Hoses for a gripper run through the hollow wrist of a robot, inside a tube that turns with the tool at up to 800°/s. At the tube's rear end they would rub on its spinning edge. This part shields them.

- The tube is 23 inside and 26 outside. Its end lies 0.8 mm below the wrist's flat rear face, on the same axis.
- The face is flat within a 50 mm circle, but two lobes of the wrist stand up from it and wall it in across: one 14 from the tube's axis, the other 15 on the opposite side.
- Four M3 threads lie at ±9 across and ±17.5 up from the tube's axis, in a wall 4.5 thick; screws must not come out inside, where a gear turns.
- The full 23 mm passage must stay free.
- Coolant is present, but sealing is done elsewhere.
- 300 robots a year, one each.

A still, rounded edge in front of the moving one is all that is needed, so this is a flat plate with a hole, laser-cut from 2 mm mild steel and painted.

The hole is 23 mm, the same as the tube's bore: the passage is not narrowed, and the tube's end hides behind the plate. Since that end lies 0.8 below the face, a flat plate clears it without a recess.

The hoses twist and slide over the hole's outer edge as the tool turns, and left square from the laser it would wear them. That edge therefore has a radius of 1 mm, milled before painting; the hole stays 23 mm below it. The radius opens the mouth to 25 mm, which leaves 0.5 mm of flat at each side of the plate, so it can't be much larger.

The plate is 26 wide, the tube's outside diameter, and 44 high to take the four screws. With corners of radius 4 its farthest point is 24.1 from the axis, inside the 25 of flat face. Its sides are 13 from the axis, which leaves 1 mm to the nearer lobe and 2 mm to the other, so it can't be much wider.

The 3.4 mm holes take M3 × 6 screws. Through 2 mm of plate these go 4 mm into the 4.5 mm wall and end inside it.

CAD program (build123d, mm):

```python
"""Wrist cap."""

import math
from build123d import *

PLATE = 3
CLEARANCE = {3: 3.4, 4: 4.5, 5: 5.5, 6: 6.6, 8: 9, 10: 11, 12: 13.5, 16: 18}


def grid_of(xs, ys):
    return [(x, y) for x in xs for y in ys]


def oblong(x0, x1, y0, y1, radius=0):
    return [(x0, y0, radius), (x1, y0, radius), (x1, y1, radius), (x0, y1, radius)]


def centred(width, height, radius=0):
    return oblong(-width / 2, width / 2, -height / 2, height / 2, radius)


def top(z, x=0, y=0):
    return Plane((x, y, z), (1, 0, 0), (0, 0, 1))


WRIST_CAP, WRIST_CAP_THICK, WRIST_CAP_SPOTS = centred(26, 44, 4), 2, grid_of((-9, 9), (-17.5, 17.5))
WRIST_BORE_R = 11.5
MOUTH_ROUNDING = 1  # of the hole's outer edge, over which the hoses slide


def outline(corners):
    """A sketch on XY from its corners."""
    points = [Vector(c[0], c[1]) for c in corners]
    runs = []
    for k, (p, corner) in enumerate(zip(points, corners)):
        radius = corner[2] if len(corner) > 2 else 0
        u, v = (points[k - 1] - p).normalized(), (points[(k + 1) % len(points)] - p).normalized()
        half = math.radians(u.get_angle(v)) / 2
        reach = radius / math.tan(half) if radius > 0 else -radius
        crown = p + (u + v).normalized() * (radius / math.sin(half) - radius) if radius > 0 else None
        runs.append((p + u * reach, crown, p + v * reach))
    edges = []
    for (a, crown, b), (following, _, _) in zip(runs, runs[1:] + runs[:1]):
        if (b - a).length > 1e-6:
            edges.append(Edge.make_three_point_arc(a, crown, b) if crown else Edge.make_line(a, b))
        if (following - b).length > 1e-6:
            edges.append(Edge.make_line(b, following))
    face = Face(Wire(edges))
    return face if face.normal_at().Z > 0 else -face


def disc(diameter, x=0, y=0):
    return Face(Wire.make_circle(diameter / 2, top(0, x, y)))


def prism(face, sketch, start, end):
    return Solid.extrude(face.offset(start) * (outline(sketch) if isinstance(sketch, list) else sketch), face.z_dir * (end - start))


def rods(face, spots, diameter, start, end):
    return [prism(face, disc(diameter, *spot), start, end) for spot in spots]


def cut(*tools):
    add(list(tools), mode=Mode.SUBTRACT)


def drill(face, spots, diameter, start, end):
    cut(*rods(face, spots, diameter, start, end))


def blank(corners, spots, size, thickness=PLATE):
    extrude(outline(corners), thickness)
    drill(Plane.XY, spots, CLEARANCE[size], 0, thickness)


with BuildPart() as plate:  # keeps the tool's lines off the end of the turning tube
    blank(WRIST_CAP, WRIST_CAP_SPOTS, 3, WRIST_CAP_THICK)
    drill(Plane.XY, [(0, 0)], 2 * WRIST_BORE_R, 0, WRIST_CAP_THICK)
    fillet(plate.edges().group_by(Axis.Z)[-1].sort_by(SortBy.LENGTH)[-1], MOUTH_ROUNDING)  # the hole's is the longest edge on the outer face

result = plate.part
```
